A walking exoskeleton carries its electronics and trunk harness on an upright behind the wearer's back. That upright is your part.

It stands on the middle of a pelvic beam, an aluminium box tube 25 mm deep with a flat top. Take the centre of that joint as datum. In front, a back plate is held by M5 screws 12 mm to either side, at heights of 70 and 190 mm. Behind, an electronics case reaches from 10 to 260 mm up and takes M5 screws 12 mm to either side, at 23 and 220 mm. Both rest flat on your part, and neither leaves room for a nut inside. Harness slots in the back plate leave 68 mm of width between them.

When both hips push at their peak, the trunk loads the foot of the upright with up to 200 N m, fore and aft. Twenty a year, for indoor use.

Both neighbours want flat faces 25 mm apart, the depth of the beam, so a box tube of 50 x 25 mm with 2.5 mm walls does the job with only sawing and drilling. It is 6061-T6, which welds to the beam; anodising follows the welding. At 260 mm it backs the case to its top edge, and its 50 mm width stays clear of the harness slots.

The screws can only be reached from outside, so the front and rear walls get 7 mm holes for blind rivet nuts, countersunk to 9 mm so that plate and case lie flat. Front and rear holes sit at different heights, and the nuts never meet inside.

The weakest place is the lower rear pair of holes, 23 mm above the weld. If the tube took all 200 N m, it would see about 95 MPa there. Welded 6061 keeps roughly 115 MPa of yield near the seam, so this joint deserves a proof load.

The part in CadQuery (millimetres):

```python
"""Spine."""

import cadquery as cq

WALL = 2.5
RIVET_NUT = 7
RIVET_NUT_HEAD = 9
BEAM_H = 50
BEAM_D = 25
BEAM_Z = 95
SPINE = 260
BACK_SCREWS_SPINE = [(x, z) for x in (-12, 12) for z in (190, 310)]
CASE_Z = 255
CASE_SCREWS = [(x, y) for x in (-12, 12) for y in (-112, 85)]


def rivet_nut_holes(body, plane, spots):
    """Seats of countersunk M5 rivet nuts in the wall of the tube that faces along the plane's normal."""
    return (
        body.copyWorkplane(cq.Workplane(plane).workplane(offset=BEAM_D / 2))
        .pushPoints(spots)
        .cskHole(RIVET_NUT, RIVET_NUT_HEAD, 90, depth=BEAM_D / 2)
    )


SPINE_Z = BEAM_Z + BEAM_H / 2

part = (
    cq.Workplane("XY")
    .rect(BEAM_H, BEAM_D)
    .extrude(SPINE)
    .edges("|Z")
    .fillet(WALL)
    .faces(">Z")
    .workplane(origin=(0, 0, SPINE))
    .rect(BEAM_H - 2 * WALL, BEAM_D - 2 * WALL)
    .cutThruAll()
)
part = rivet_nut_holes(part, "XZ", [(x, z - SPINE_Z) for x, z in BACK_SCREWS_SPINE])
part = rivet_nut_holes(part, "ZX", [(CASE_Z + y - SPINE_Z, x) for x, y in CASE_SCREWS])

result = part
```
